A suction gauge on a chemical cabinet's roof compares the cabinet's pressure, brought by a thin tube, with the air inside the gauge's own box, over a range of 0 to 250 Pa. The part wanted closes the rear of that box and must keep the air in it at room pressure, since the front is shut by the gauge and a window, the other joints are welded and the tube nearly fills its hole. It stands on the polypropylene roof inside a bent polypropylene cover, 148 mm wide and 148 mm high inside with 10 mm radii at the top and 114 mm deep, flush with the cover's rear edge; the gauge reaches 50 mm back from the front, the room air carries traces of acid fume, there is no load to speak of, and two boxes in each of 20 systems a year need one.

The gap round the tube is narrow and may clog. If the box were closed all round, its air would warm and cool at a fixed volume, and the gauge would show that change as well as the cabinet's suction. A single 6 mm hole through this panel joins the inside of the box to the room. Hardly any air has to pass, so a small hole is enough, and at the rear it is out of sight.

The hole is 73 mm above the roof. The gauge ends 50 mm behind the front and the panel's inner face is at 102 mm, so 52 mm stays free and nothing covers the hole.

The outline is 148 x 148 mm with 10 mm radii at the two top corners, to fill the cover. Polypropylene stands the fumes and can be welded to cover and roof, and the panel is routed from 12 mm sheet, outline and hole together.

The model, in build123d:

```python
"""Gauge box back. It lies flat, with the origin at its middle, 74 mm above the roof; y points up and z toward the gauge."""

from build123d import *

WALL = 12
BOX_W = 168
BOX_H = 158
BOX_R = 20
BOX_T = 10
BOX_END = (BOX_T - BOX_W / 2, BOX_W / 2 - BOX_T, 0, BOX_H - BOX_T)
DIAL_Z = 73
DOWN = (Align.CENTER, Align.CENTER, Align.MAX)


def mid(panel):
    return (panel[0] + panel[1]) / 2, (panel[2] + panel[3]) / 2


def span(panel):
    return panel[1] - panel[0], panel[3] - panel[2]


def board(panel, thickness=WALL, radius=0):
    """A centred plate under z = 0. Gives its face, on which places count from the same zero as the panel's limits."""
    with BuildSketch() as outline:
        RectangleRounded(*span(panel), radius) if radius else Rectangle(*span(panel))
    extrude(outline.sketch, amount=-thickness)
    return Pos(*mid(panel)).inverse()


def drill(face, places, d, depth=WALL):
    with Locations(*[face * Pos(*place) for place in places]):
        Cylinder(d / 2, depth, align=DOWN, mode=Mode.SUBTRACT)


def gauge_end(part):
    face = board(BOX_END)
    fillet(part.edges().filter_by(Axis.Z).group_by(Axis.Y)[-1], BOX_R - BOX_T)
    return face * Pos(0, DIAL_Z)


with BuildPart() as part:
    drill(gauge_end(part), [(0, 0)], 6)  # room air reaches the gauge's open side

result = part.part
```
